Behind the piston of a 20 mm bore air cylinder, this piece is the nut that clamps the piston to its rod, and it also keeps a sensing magnet and a wear ring in place. Its front face bears on the piston's 11.85 mm core, with the 19 × 12 mm magnet just clear; counted back from that face, the rod's M6 stud reaches 8.6 mm in, a split wear ring 19.9 mm outside, 17 mm inside and 2 mm wide lies at the front, and a rubber bumper of 18 × 8.5 × 1.5 mm must seat at 3.3 mm. At the end of the stroke the bumper stands 0.4 mm off a cap with a 12 mm chamber, 18 mm deep; the piece is tightened to 1.5 N m, takes a 238 N pull from the piston, and 1,200 are used a year.

Everything here is round except the grip for a spanner, so the piece is turned from 6061-T6 bar and two flats are milled last.

The front step is 17 mm across and 2.2 mm long. The 2 mm wear ring lies on it with 0.1 mm of play each side, held between the magnet and a 19.6 mm rim. That rim is 1.1 mm thick and ends at 3.3 mm, where the bumper seats. An 11 mm lip with a 9 mm groove holds the bumper without glue.

Once the bumper is on, it covers the rim's back face. So a 10 mm hub, 4 mm long and 8 mm across its flats, stands out behind for the spanner. Hub and lip both fit the cap's 12 mm chamber, and the hub reaches 4.6 mm into it.

The M6 thread runs the whole 9.8 mm. The stud ends 1.2 mm inside, so it can't touch the cap.

Tightening alone wouldn't keep that thread from working loose. At 1.5 N m it clamps with about 1,250 N, well over the 238 N pull, but only 10.4 mm of piston is clamped, so a few microns of settling lose much of that, and the nut can't be reached once the cylinder is closed. So the thread is fitted with medium-strength thread lock. It goes on the clean end of the stud once the piston is in place, which keeps it out of the piston's bore; the piece is tightened while it is wet, and it cures before the cylinder first gets air. Until the cylinder is closed, a spanner on the hub can still undo it.

CAD program (build123d, mm):

```python
"""Magnet holder. It is the piston's nut, and shuts in the magnet and the wear ring."""

from build123d import *

STROKE = 75  # between the two solid stops
OVERTRAVEL = 0.4  # the piston's bumpers stay this clear of the caps at either stop
SIDES = (-1, 1)
M6 = (6, 1, 5)
LEAD_IN, FINE_LEAD_IN = 0.4, 0.3
BODY_L = 135
CAP_L = 15.5
COLLAR_L = 0.5
SPIGOT_L = 6.5
COLLAR_END = CAP_L + COLLAR_L
SPIGOT_END = COLLAR_END + SPIGOT_L
PISTON_D, PISTON_LAND, PISTON_REAR_LAND = 19.6, 1.6, 1  # the front land backs a bumper
SEAL_GROOVE_W = 2.65
MAGNET_T = 2.5
MAGNET_PLAY = 0.15
WEAR_ID = 17
WEAR_W = 2
WEAR_PLAY = 0.1
HUB_D, HUB_L, HUB_FLATS = 10, 4, 8
BUMPER_T = 1.5
BOSS_D, BOSS_L, BOSS_GROOVE_D, BOSS_GROOVE_W = 11, 2.5, 9, 1.6  # a bumper's seat
PISTON_RIM = PISTON_LAND + SEAL_GROOVE_W + PISTON_REAR_LAND
PISTON_L = PISTON_RIM + MAGNET_T + MAGNET_PLAY
BUMPER_FACE = SPIGOT_END + BUMPER_T
PISTON_STACK = BODY_L - 2 * (BUMPER_FACE + OVERTRAVEL) - STROKE
HOLDER_L = PISTON_STACK - PISTON_L
HOLDER_STEP = WEAR_W + 2 * WEAR_PLAY
DOWNWARD = (Align.CENTER, Align.CENTER, Align.MAX)


def lead_in(d, size=LEAD_IN):
    """Chamfers the mouth of a hole at each current location."""
    Cone(d / 2, d / 2 + size, size, align=DOWNWARD, mode=Mode.SUBTRACT)


def spanner_flats(across, d, top, length):
    with Locations(*[(s * (across + d) / 2, 0, top) for s in SIDES]):
        Box(d, d, length, align=DOWNWARD, mode=Mode.SUBTRACT)


def half_section(points):
    """The (radius, z) section of a round piece."""
    with BuildSketch(Plane.XZ) as section:
        Polygon(*points, align=None)
    return section.sketch


def bumper_boss():
    """Stands on a face at z = 0; the bumper is stretched over its lip into the groove."""
    groove, lip = BOSS_GROOVE_D / 2, BOSS_D / 2
    return half_section([(0, 0), (groove, 0), (groove, BOSS_GROOVE_W), (lip, BOSS_GROOVE_W), (lip, BOSS_L - FINE_LEAD_IN), (lip - FINE_LEAD_IN, BOSS_L), (0, BOSS_L)])


r, seat, hub, end = PISTON_D / 2, WEAR_ID / 2, HUB_D / 2, HOLDER_L + BOSS_L + HUB_L
with BuildPart() as holder:
    revolve(half_section([(0, 0), (seat - LEAD_IN, 0), (seat, LEAD_IN), (seat, HOLDER_STEP), (r, HOLDER_STEP), (r, HOLDER_L), (0, HOLDER_L)]), Axis.Z)
    revolve(Pos(Z=HOLDER_L) * bumper_boss(), Axis.Z)
    revolve(half_section([(0, end - HUB_L), (hub, end - HUB_L), (hub, end - LEAD_IN), (hub - LEAD_IN, end), (0, end)]), Axis.Z)
    Hole(M6[0] / 2)  # goes on the rod's stud with medium-strength thread lock
    with Locations(Plane.XY.rotated((0, 180, 0))):
        lead_in(M6[0], FINE_LEAD_IN)
    spanner_flats(HUB_FLATS, HUB_D, end, HUB_L)

result = holder.part
```
